A robot vacuum's dust bin has its filter across the top, and the owner takes this lid off by hand to empty it. Take the bin's rim as height zero and its centre as origin.

The rim is 118 x 93.2 mm, with corner radii of 8 mm in front and 22 mm behind. At the rim the bin's wall is 1.3 mm thick. Its outer edge is bevelled underneath, except at four flats 6.8 mm down and 10 mm wide, 23.5 mm to each side of the finger lips' centres. The filter's frame must be held at 3.45 mm below the rim, which squeezes the filter slightly. Clean air crosses above it to a 22 mm outlet, 24.6 mm behind the centre. The frame has a border 3.5 mm wide, which starts 1.5 mm in from the rim's outside, and a ring 3 mm wide round this outlet. Finger lips 18 mm wide stick out at the left and right ends, 6.9 mm ahead of the centre; for 31 mm to each side of that point the body leaves 4.3 mm free beyond the rim. The robot's own lid shuts 1.7 mm above the rim and must hold the bin down against 3 N from its gaskets. 100,000 a year.

The lid is opened at every emptying, so its clips decide the material. Four clips, 9 mm wide and 1.1 mm thick, hook under the rim's edge. Each bends by 0.55 mm over 6.8 mm, a strain of 1.5 x 1.1 x 0.55/6.8² = 2%. Polypropylene takes that again and again; ABS would be near its limit. They sit 23.5 mm to each side of the finger lips' centres, so lifting the bin doesn't open them.

The plate is 1.5 mm thick. A lip 1.1 mm thick runs round underneath and presses the filter's frame down by its border. Round the outlet four 2 mm posts do the same and let the air pass between them.

Four round pads stand 0.2 mm above the plate and just meet the robot's lid, so the 3 N is taken at known places. Small windows over the barbs let the mould form them without slides. They also thin the middle 6 mm of each clip to 0.87 mm; its edges keep their 1.1 mm, so the strain stays near 2%.

The model, in FreeCAD:

```python
"""Bin lid. y is forward and z is up. The origin lies on the floor under the robot's axis: the rim is at z = 51.3, and its centre at y = -29.4."""

import math
import FreeCAD as App
import Part
from FreeCAD import Vector

THIN = 1.5  # inner mouldings
RIB = 1.1
DRAFT = 1
SEAT_DRAFT = 0.6  # ribs, bores and deep walls
DECK = 53
FAN = (0, -54)
INLET_D = 22
BIN_W, BIN_FRONT, BIN_REAR = 118, 17.2, -76
BIN_CORNERS = (8, 22)  # front and rear: filter and lid fit one way round
BIN_LEDGE = 46
BIN_RIM = 51.3
BIN_SHOULDER = BIN_LEDGE - THIN
BIN_RAIL_X = 42
BIN_PADS = [(s * x, y) for x, y in ((BIN_RAIL_X, 8), (20, -68)) for s in (1, -1)]  # the robot's lid bears on these
FINGER_Y = -22.5
CLIP_Y = 23.5
CLIP_W, CLIP_T, CLIP_BARB, CLIP_TIP = 9, 1.1, 0.55, 42.3
FILTER_T = 0.5
FILTER_SQUEEZE = 0.15
FRAME_Z = BIN_LEDGE + FILTER_T - FILTER_SQUEEZE


def polar(r, angle, about=(0, 0)):
    return about[0] + r * math.cos(math.radians(angle)), about[1] + r * math.sin(math.radians(angle))


def lean(height, draft=DRAFT):
    return height * math.tan(math.radians(draft))


def rectangle(w, h, at, z):
    x, y = at
    corners = [(-1, -1), (1, -1), (1, 1), (-1, 1), (-1, -1)]
    return Part.makePolygon([Vector(x + i * w / 2, y + j * h / 2, z) for i, j in corners])


def drafted_block(w, h, at, wide, narrow, draft=DRAFT):
    """A rectangle drawn from its full size at height wide to height narrow."""
    inset = 2 * lean(abs(narrow - wide), draft)
    return Part.makeLoft([rectangle(w, h, at, wide), rectangle(w - inset, h - inset, at, narrow)], True, True)


def post(at, d, tip, foot, draft=SEAT_DRAFT):
    """A boss of diameter d at its tip, which widens to its foot."""
    h = foot - tip
    return Part.makeCone(d / 2, d / 2 + lean(h, draft), h, Vector(*at, tip))


def both(solid):
    return [solid, solid.mirror(Vector(0, 0, 0), Vector(1, 0, 0))]


def bin_outline(z, grow=0):
    front, rear = BIN_CORNERS
    corners = [(BIN_W / 2 - front, BIN_FRONT - front, front), (front - BIN_W / 2, BIN_FRONT - front, front),
               (rear - BIN_W / 2, BIN_REAR + rear, rear), (BIN_W / 2 - rear, BIN_REAR + rear, rear)]
    arcs = [Part.makeCircle(r + grow, Vector(x, y, z), Vector(0, 0, 1), 90 * i, 90 * i + 90)
            for i, (x, y, r) in enumerate(corners)]
    edges = []
    for arc, following in zip(arcs, arcs[1:] + arcs[:1]):
        edges += [arc, Part.makeLine(arc.Vertexes[-1].Point, following.Vertexes[0].Point)]
    return Part.Wire(edges)


def drafted_bin(grow, wide, narrow, draft=DRAFT):
    """The bin's outline drawn from its full size at height wide to height narrow."""
    inset = lean(abs(narrow - wide), draft)
    return Part.makeLoft([bin_outline(wide, grow), bin_outline(narrow, grow - inset)], True, True)


def clip_places():
    return [(BIN_W / 2, FINGER_Y + s * CLIP_Y) for s in (1, -1)]


def clip_windows():
    """Over the barbs of the bin lid's clips."""
    return [solid for x, y in clip_places()
            for solid in both(drafted_block(1.1, CLIP_W - 3, (x - 0.15, y), BIN_RIM + THIN, BIN_SHOULDER, SEAT_DRAFT))]


lip, frame_top = 0.1 - THIN, FRAME_Z + THIN

barb_points = [(0.6, BIN_SHOULDER), (-CLIP_BARB, BIN_SHOULDER), (-CLIP_BARB, BIN_SHOULDER - 0.4), (0.6, CLIP_TIP)]
clip_root = 2 * (CLIP_T + 0.15)
clips = []
for x, y in clip_places():
    barb_wire = Part.makePolygon([Vector(x + px, y + 1.7 - CLIP_W / 2, pz) for px, pz in barb_points + barb_points[:1]])
    barb = Part.Face(barb_wire).extrude(Vector(0, CLIP_W - 3.4, 0))
    clip = [Part.makeBox(clip_root, CLIP_W, THIN, Vector(x - clip_root / 2, y - CLIP_W / 2, BIN_RIM)),
            drafted_block(CLIP_T, CLIP_W, (x + 0.15 + CLIP_T / 2, y), BIN_RIM, CLIP_TIP, SEAT_DRAFT),
            barb]
    clips += [solid for part in clip for solid in both(part)]

plate = Part.Face(bin_outline(BIN_RIM, 0.2)).extrude(Vector(0, 0, THIN))
frame = drafted_bin(lip, BIN_RIM, frame_top, SEAT_DRAFT).cut(drafted_bin(lip - RIB, frame_top, BIN_RIM))  # presses the filter on the ledge
posts = [post(polar(INLET_D / 2 + 1.5, angle, FAN), 2, frame_top, BIN_RIM) for angle in range(45, 360, 90)]  # and these on the outlet
pads = [Part.makeCylinder(5 / 2, DECK - BIN_RIM - THIN, Vector(*at, BIN_RIM + THIN)) for at in BIN_PADS]

lid = plate.multiFuse([frame] + posts + pads + clips).removeSplitter()
lid = lid.cut(clip_windows()).removeSplitter()

result = lid
Part.show(result)
```
